Between a ball screw's shoulder and its thrust bearings there is an 8 mm gap, and this piece carries the axial force across it.

Datum: the shoulder's face. The shoulder is 25 across with a 0.3 chamfer, and the journal behind it is 20.01. The first bearing's inner ring, 20 bore and 33 outside, begins at 8; it wants a wider abutment than the screw's shoulder can give. A fixed buffer ring with a bore of 30 surrounds the first 4 mm, and a fixed cover with a bore of 31 the next 3. A locknut behind the bearings clamps the whole stack with about 12 kN, and the rod's thrust can add up to 8 kN. It all turns together at 600 rpm, in grease. We use 450 a year.

The worst place is the face against the screw's shoulder. Between the two chamfers it measures 20.6 to 24.4 across, or 134 mm². With clamp and thrust simply added, 20 kN gives about 150 MPa. That calls for steel, and C45 turned from bar takes it without hardening.

The ring is 8 long and 28 outside. This is 3 more than the screw's shoulder, so the bearing's inner ring gets a broader seat, and it still turns with 1 mm clear inside the buffer ring. The bore is 20, a light press on the journal, which keeps the ring centred. Both faces must be parallel, or they would tilt the bearings.

The part in build123d (millimetres):

```python
"""Thrust collar."""

import math
from build123d import *

LEAD_IN = 0.5  # chamfer on bores, spigots and shaft ends
EDGE_BREAK = 0.3
JOURNAL_D = 20
THRUST_COLLAR_D, THRUST_COLLAR_T = 28, 8


def stepped(lands, start, chamfer, side):
    """The (diameter, z) corners of a row of lands (diameter, where it ends[, its own chamfer]), with each proud edge chamfered."""
    corners = []
    for k, (d, end, *own) in enumerate(lands):
        size = own[0] if own else chamfer
        rises = [side * (d - lands[n][0]) / 2 if 0 <= n < len(lands) else size for n in (k - 1, k + 1)]
        first, last = (min(max(rise, 0), size) for rise in rises)
        for corner in ((d - 2 * side * first, start), (d, start + first), (d, end - last), (d - 2 * side * last, end)):
            if not corners or math.dist(corner, corners[-1]) > 1e-6:
                corners.append(corner)
        start = end
    return corners


def shaft(*lands, start=0, chamfer=LEAD_IN):
    return stepped(lands, start, chamfer, 1)


def bore(*lands, start=0, chamfer=LEAD_IN):
    return stepped(lands, start, chamfer, -1)


THRUST_COLLAR_OUTSIDE, THRUST_COLLAR_INSIDE = shaft((THRUST_COLLAR_D, THRUST_COLLAR_T)), bore((JOURNAL_D, THRUST_COLLAR_T, EDGE_BREAK))


def half_section(outside, inside=None):
    """What lies between two turned contours, ready to revolve about z."""
    inside = inside or [(0, outside[0][1]), (0, outside[-1][1])]
    with BuildSketch(Plane.XZ) as section:
        Polygon(*[(d / 2, z) for d, z in outside + inside[::-1]], align=None)
    return section.sketch


with BuildPart() as collar:
    revolve(half_section(THRUST_COLLAR_OUTSIDE, THRUST_COLLAR_INSIDE), Axis.Z)

result = collar.part
```
